A wall must enclose the tester's electrics; 100 a year, no forming tools. Datum: plan centre, x right, y rear, z above bench. Outside 422 × 358 mm, corners R20, z 18 to 168.

The deck, under 440 N, rests on wall and console behind y −97. Steel rails join inside: sides below z 168, front and rear above z 23. A 1.5 mm steel console rises 50° from z 67 at the front, then runs level at z 168 to y −80.

Rear (x, z): hatches (±97, 119), 144 × 78, M4 threads 162 × 66; fuse (150, 61), Ø12.5, flat 5.45 towards +x; serial port (−30, 61), 18.5 × 11, M3 screws 25 apart; radio window (−95, 61), 60 × 20; M4 earth studs (110, 61), (180, 119).

Right (y 100, z 58): inlet 52.5 × 28, M3 threads 40 apart vertically.

Hands touch it; alcohol wipes it.

With no forming tools allowed, I wrap one strip of 1.5 mm DC01 steel round four rolled corners. Its middle line is 2 × (382 + 318) + 2π × 19.25 = 1,521 mm long. The laser cuts every opening while the strip is flat.

One strip leaves one seam to weld, which I put in the middle of the rear wall. The hatches stop 25 mm to each side of it, and the nearest hole's edge is 13 mm away.

The side edges follow the underside of the console, so the front is only 48 mm high. Behind the slope the edge steps down by 1.5 mm. The console's level part fills that step and finishes flush with the rim, and the deck can lie flat on both.

The flat in the fuse hole stops the holder from turning. Lower edge and rim are broken by 0.3 mm for the hands, and so are the outer edges of the larger rear openings. Hands also reach in through the hatches to plugs and belts, and sharp inner edges could cut them, so the hatches are broken by 0.3 mm on the inside too. Powder coating takes the wiping.

The part in FreeCAD (millimetres):

```python
"""Housing wall. One strip, wrapped round four corners and welded at the rear."""

import FreeCAD as App
import Part
from FreeCAD import Vector
from math import cos, radians, sin, tan

CLEARANCE = {3: 3.4, 4: 4.5, 5: 5.5, 6: 6.6, 8: 9}
CLINCH = {3: (4.2, 6.3, 1.5), 4: (5.4, 7.9, 2), 5: (6.4, 8.7, 2)}  # shank, body, height
SHEET = 1.5
SHEET_EDGE = 0.3  # brushed off the large panels' cut edges where a hand meets them
WIDTH, DEPTH, CORNER_R = 422, 358, 20
SKIRT_Z, CREASE_Z, RIM_Z = 18, 67, 168
SLOPE = 50
SLOPE_L = (RIM_Z - CREASE_Z) / sin(radians(SLOPE))
BROW_Y = -DEPTH / 2 + SLOPE_L * cos(radians(SLOPE))
BROW_FLANGE = 14
INNER_X, INNER_Y = WIDTH / 2 - SHEET, DEPTH / 2 - SHEET
SEAM_GAP = 0.2  # butt weld in the middle of the rear wall
KNEE, STEP_Y = (BROW_Y + SHEET * tan(radians(SLOPE / 2)), RIM_Z - SHEET), BROW_Y + BROW_FLANGE + SEAM_GAP
HATCH, HATCH_R, HATCH_X, HATCH_Z = (144, 78), 6, (-97, 97), 119  # two in the rear wall, for the deck's plugs and the belts
HATCH_SCREWS = (162, 66)
INLET_Y = 100
INLET_Z = 58
INLET_SCREW_SPAN = 40
INLET = App.Placement(
    Vector(WIDTH / 2 - SHEET, INLET_Y, INLET_Z),
    App.Rotation(Vector(0, 1, 0), Vector(0, 0, 1), Vector(1, 0, 0), "ZXY"),
)
INLET_CUTOUT = (52.5, 28)
PORT_Z, FUSE_X, SERIAL_X, ANTENNA_X = 61, 150, -30, -95
ROUND_PORT_D, SERIAL_CUTOUT, SERIAL_SCREW_SPAN = 12, (18.5, 11), 25
PORT_FLAT = 5.2
PORT_PLAY = 0.25
RADIO_OPENING = (60, 20)
WALL_STUDS = [(110, PORT_Z), (180, HATCH_Z)]


def radial(angle):
    return Vector(cos(radians(angle)), sin(radians(angle)), 0)


def corners_of(x_span, y_span, centre=(0, 0)):
    return [(centre[0] + i * x_span / 2, centre[1] + j * y_span / 2) for i in (-1, 1) for j in (-1, 1)]


def pair_of(x_span, y_span, centre=(0, 0)):
    return [(centre[0] + i * x_span / 2, centre[1] + i * y_span / 2) for i in (-1, 1)]


def under_console(y):
    """Height of the console panel's underside."""
    return CREASE_Z + (y + DEPTH / 2) * tan(radians(SLOPE)) - SHEET / cos(radians(SLOPE))


def corner_height(angle):
    """Height of the wall's edge in a front corner, from 0 degrees at the front to 90 at the side."""
    radius = CORNER_R - SHEET * sin(radians(SLOPE)) * cos(radians(angle))
    return under_console(CORNER_R - DEPTH / 2 - radius * cos(radians(angle)))


def rounded_box(x_span, y_span, height, radius, centre=(0, 0)):
    """Box standing on the XY plane, with its upright edges rounded."""
    box = Part.makeBox(x_span, y_span, height, Vector(centre[0] - x_span / 2, centre[1] - y_span / 2, 0))
    return box.makeFillet(radius, [e for e in box.Edges if e.BoundBox.ZLength > height / 2])


def holes(diameter, points):
    return [Part.makeCylinder(diameter / 2, SHEET, Vector(x, y, 0)) for x, y in points]


corner_x, corner_y = WIDTH / 2 - CORNER_R, CORNER_R - DEPTH / 2
sections = []
for angle in range(-15, 106, 15):
    foot = Vector(corner_x, corner_y, corner_height(angle))
    near = foot + radial(angle - 90) * (CORNER_R * 3 / 4)
    far = foot + radial(angle - 90) * (CORNER_R * 5 / 4)
    up = Vector(0, 0, 2 * CORNER_R)
    sections.append(Part.makePolygon([near, far, far + up, near + up, near]))
corner_waste = Part.makeLoft(sections, True, False, False, 8)
corner_waste = corner_waste.common(Part.makeBox(WIDTH, DEPTH, RIM_Z, Vector(corner_x, corner_y - DEPTH, 0)))

wall_height = RIM_Z - SKIRT_Z
wall = rounded_box(WIDTH, DEPTH, wall_height, CORNER_R)
wall = wall.cut(rounded_box(2 * INNER_X, 2 * INNER_Y, wall_height, CORNER_R - SHEET))
wall = wall.cut(Part.makeBox(SEAM_GAP, DEPTH, wall_height, Vector(-SEAM_GAP / 2, 0, 0)))
wall = wall.translated(Vector(0, 0, SKIRT_Z))

# Slope, with the knee rounded
knee = Vector(-WIDTH, *KNEE)
tangent = SHEET * tan(radians(SLOPE / 2))
bend_start = knee - Vector(0, cos(radians(SLOPE)), sin(radians(SLOPE))) * tangent
bend_end = knee + Vector(0, tangent, 0)
bend_middle = bend_end + Vector(0, -sin(radians(SLOPE / 2)), cos(radians(SLOPE / 2)) - 1) * SHEET
outline = Part.makePolygon([
    bend_end,
    Vector(-WIDTH, STEP_Y, KNEE[1]),
    Vector(-WIDTH, STEP_Y, RIM_Z),
    Vector(-WIDTH, -DEPTH, RIM_Z),
    Vector(-WIDTH, -DEPTH, corner_height(90)),
    Vector(-WIDTH, corner_y, corner_height(90)),
    bend_start,
])
bend = Part.Arc(bend_start, bend_middle, bend_end).toShape()
slope = Part.Face(Part.Wire(outline.Edges + [bend]))
wall = wall.cut(slope.extrude(Vector(2 * WIDTH, 0, 0)))

wall = wall.cut(Part.makeBox(2 * corner_x, CORNER_R, RIM_Z, Vector(-corner_x, -DEPTH / 2 - CORNER_R / 2, corner_height(0))))
wall = wall.cut(corner_waste)
wall = wall.cut(corner_waste.mirror(Vector(0, 0, 0), Vector(1, 0, 0)))

long_edges = [e for e in wall.Edges if e.Length > 2 * SHEET]
skirt = [e for e in long_edges if abs(e.CenterOfMass.z - SKIRT_Z) < 1e-4]
rim = [e for e in long_edges if abs(e.CenterOfMass.z - RIM_Z) < 1e-4]
wall = wall.makeChamfer(SHEET_EDGE, skirt + rim)

inlet = Part.makeCompound(
    [rounded_box(*INLET_CUTOUT, SHEET, 1)] + holes(CLINCH[3][0], pair_of(0, INLET_SCREW_SPAN))
)
inlet.Placement = INLET
wall = wall.cut(inlet)

# Rear wall: radio window, serial port, fuse, earth studs and hatches
fuse = Part.makeCylinder(ROUND_PORT_D / 2 + PORT_PLAY, SHEET, Vector(FUSE_X, PORT_Z, 0))
fuse = fuse.cut(
    Part.makeBox(ROUND_PORT_D, ROUND_PORT_D, SHEET, Vector(FUSE_X + PORT_FLAT + PORT_PLAY, PORT_Z - ROUND_PORT_D / 2, 0))
)
cutouts = [fuse]
cutouts.append(rounded_box(*RADIO_OPENING, SHEET, 3, (ANTENNA_X, PORT_Z)))
cutouts.append(rounded_box(*SERIAL_CUTOUT, SHEET, 1, (SERIAL_X, PORT_Z)))
cutouts += holes(CLEARANCE[3], pair_of(SERIAL_SCREW_SPAN, 0, (SERIAL_X, PORT_Z)))
cutouts += holes(4, WALL_STUDS)
for x in HATCH_X:
    cutouts.append(rounded_box(*HATCH, SHEET, HATCH_R, (x, HATCH_Z)))
    cutouts += holes(CLINCH[4][0], corners_of(*HATCH_SCREWS, (x, HATCH_Z)))
rear = Part.makeCompound(cutouts)
rear.Placement = App.Placement(Vector(0, DEPTH / 2, 0), App.Rotation(Vector(1, 0, 0), 90))
wall = wall.cut(rear)

halves = [f for f in wall.Faces if abs(f.CenterOfMass.y - DEPTH / 2) < 1e-4]
mouths = [wire for half in halves for wire in half.Wires if not wire.isSame(half.OuterWire)]
wall = wall.makeChamfer(SHEET_EDGE, [edge for wire in mouths if wire.Length > 4 * ROUND_PORT_D for edge in wire.Edges])

# Hands reach in through the hatches, so these are broken on the inside too
inner_halves = [f for f in wall.Faces if abs(f.CenterOfMass.y - INNER_Y) < 1e-4]
inner_mouths = [wire for half in inner_halves for wire in half.Wires if not wire.isSame(half.OuterWire)]
wall = wall.makeChamfer(SHEET_EDGE, [edge for wire in inner_mouths if wire.Length > 2 * HATCH[0] for edge in wire.Edges])

result = wall
Part.show(result)
```
